Heat from a motor-driver chip must reach a steel bracket that faces it. Nothing rigid will do, because the distance varies with the solder and the bracket's bend.

From the chip's centre, on the board's surface: the chip is 9.7 x 4.4 mm and 1.2 mm high. The flat bracket is 3 mm from the board and 9 mm wide. A round metal spacer begins 6 mm away along the chip's length. The motor current through the chip is 0.27 A rated and 0.38 A at peak. The part must insulate, and it must stay in place while the board is lowered onto the bracket. Quantity: 1,000 a year.

The nominal gap is 3 - 1.2 = 1.8 mm. I fill it with soft, heat-conducting silicone sheet, which insulates and follows both surfaces.

The sheet is 2.3 mm thick. Closing the board squeezes it by 0.5 mm, or 22%. That keeps it in contact when the gap comes out somewhat wide, without a hard push on the solder joints.

The outline is 9.5 x 5 mm. It covers nearly the whole chip, and 1.25 mm stays free to the spacer for the pad to bulge into. The corners have a 1 mm radius, so the bent steel rule of the die can follow them and they do not lift. One face is self-adhesive and goes on the bracket, so the pad is in place before the board comes down.

The model, in FreeCAD:

```python
"""Gap pad. z = 0 is its face on the bracket, 3 mm from the board; z runs toward the board, and the chip's centre is at x = y = 0."""

import FreeCAD as App
import Part
from FreeCAD import Vector

PAD_L, PAD_W, PAD_T, PAD_R = 9.5, 5, 2.3, 1  # between chip and bracket, squeezed by 22%

pad = Part.makeBox(PAD_L, PAD_W, PAD_T, Vector(-PAD_L / 2, -PAD_W / 2, 0))
upright = [e for e in pad.Edges if e.BoundBox.ZLength > PAD_T / 2]
pad = pad.makeFillet(PAD_R, upright)

result = pad
Part.show(result)
```
